The installer connects a pump's 400 V supply in a terminal box on the side of its motor. This part closes the box. Datum: the centre of the plane on which it lands.
- Box: 106 mm square with 6 mm corners. M4 threads on a 90 mm square, each in a metal collar 7.5 mm across whose face is the datum plane.
- A rubber gasket, 2 mm thick, covers the box's edge 7 mm wide. It lies 1.5 mm below the datum plane, so it is squeezed to 1.5 mm when the part lands.
- Live studs rise 4 mm above the plane, up to 27 mm to either side of the centre and 19 mm above it.
- The part is put on and taken off through a hood window 108 mm square.
- Protection to IP55 in dusty rooms at 5 to 45 °C, plus the motor's warmth. It must insulate, and must not feed a fire.
- Opened with hand tools; 3,000 a year.

Live studs stand under this lid, so it is moulded in a flame-retardant glass-filled nylon, PA6-GF30 V0. It insulates without a lining and stays stiff on a warm motor.

The 106 mm outline matches the box and leaves about 1 mm on each side in the hood's window. The shell is 2.5 mm thick, with 2° of draft outside. The top is crowned, 20.5 mm high in the middle, which leaves about 13 mm of air over the studs.

Sealing depends on the lid's edge pressing the gasket evenly. Each screw therefore has a post, 7.5 mm across at its end, that lands on the metal collar. The screw's force runs straight down the post, and the gasket is squeezed by 25% however hard the screw is tightened. Without the posts, the corners would be pulled down and the edges between them would bow up.

The screw heads sit in open corner pockets, about 13.5 mm above the joint, where a screwdriver reaches them from outside.

The screw holes run down the posts and come out inside the line where the lid's edge presses the gasket. Under plain heads, only bare faces, head on nylon and nylon on collar, would keep water and dust from the live studs, and the lid would miss IP55. Each head therefore bears on a rubber-faced steel washer for M4, 9 mm across, with its rubber down; the pockets have room for 10 mm. Squeezed, the rubber seals on the nylon round the hole and closes in on the screw's thread. The pocket's floor lies 12 mm above the joint and the washer is about 1.5 mm thick, so an M4 x 20 screw still reaches about 6.5 mm into the box's thread.

The model, in FreeCAD:

```python
"""Terminal lid."""

import math

import FreeCAD as App
import Part
from FreeCAD import Vector

BOX_SIZE = 106
BOX_CORNER = 6
LID_SCREW_PITCH = 90
LID_SIZE, LID_HEIGHT, LID_R, LID_WALL, LID_SEAT = BOX_SIZE, 20.5, 280, 2.5, 12


def cones(places, d, start, end, draft):
    """Drafted bosses or holes along z, d across at their start and narrowing toward their end."""
    length = abs(end - start)
    r_end = d / 2 - length * math.tan(math.radians(draft))
    return [Part.makeCone(d / 2, r_end, length, Vector(x, y, start), Vector(0, 0, end - start)) for x, y in places]


def grid(pitch):
    """The four corners of a centred square."""
    return [(x, y) for x in (-pitch / 2, pitch / 2) for y in (-pitch / 2, pitch / 2)]


def rounded_square(center, size, r):
    """A level square wire with rounded corners."""
    h = size / 2
    c = h - r
    up = Vector(0, 0, 1)
    return Part.Wire([
        Part.makeLine(center + Vector(h, -c, 0), center + Vector(h, c, 0)),
        Part.makeCircle(r, center + Vector(c, c, 0), up, 0, 90),
        Part.makeLine(center + Vector(c, h, 0), center + Vector(-c, h, 0)),
        Part.makeCircle(r, center + Vector(-c, c, 0), up, 90, 180),
        Part.makeLine(center + Vector(-h, c, 0), center + Vector(-h, -c, 0)),
        Part.makeCircle(r, center + Vector(-c, -c, 0), up, 180, 270),
        Part.makeLine(center + Vector(-c, -h, 0), center + Vector(c, -h, 0)),
        Part.makeCircle(r, center + Vector(c, -c, 0), up, 270, 360),
    ])


def drafted_block(center, size, r, height, taper):
    """A rounded square block that narrows upward by the taper angle."""
    inset = height * math.tan(math.radians(taper))
    bottom = rounded_square(center, size, r)
    top = rounded_square(center + Vector(0, 0, height), size - 2 * inset, r - inset)
    return Part.makeLoft([bottom, top], True, True)


LID_SCREWS = grid(LID_SCREW_PITCH)


def lid_form(wall):
    """The crowned outside with its four screw pockets; with a wall, the room inside."""
    form = drafted_block(Vector(0, 0, 0), LID_SIZE - 2 * wall, BOX_CORNER - wall, LID_HEIGHT + 1, 2)

    crown = Part.makeCylinder(LID_R - wall, 2 * LID_SIZE, Vector(0, 0, -LID_SIZE))
    crown.rotate(Vector(0, 0, 0), Vector(0, 1, 0), 90)
    crown.translate(Vector(0, 0, LID_HEIGHT - LID_R))
    form = form.common(crown)

    top = max(form.Faces, key=lambda f: f.CenterOfMass.z)
    form = form.makeFillet(4.5 - wall, top.Edges)

    pockets = [  # each floor has room for a 9 mm sealing washer under the screw's head
        drafted_block(Vector(x, y, LID_SEAT - wall), 20 + 2 * wall, 5 + wall, LID_HEIGHT, -2)
        for x, y in grid(LID_SCREW_PITCH + 10)
    ]
    form = form.cut(pockets)
    return form.cut(cones(LID_SCREWS, 8 if wall else 4.7, LID_SEAT + 1, -1, 1))


lid = lid_form(0).cut(lid_form(LID_WALL))

result = lid.removeSplitter()
Part.show(result)
```
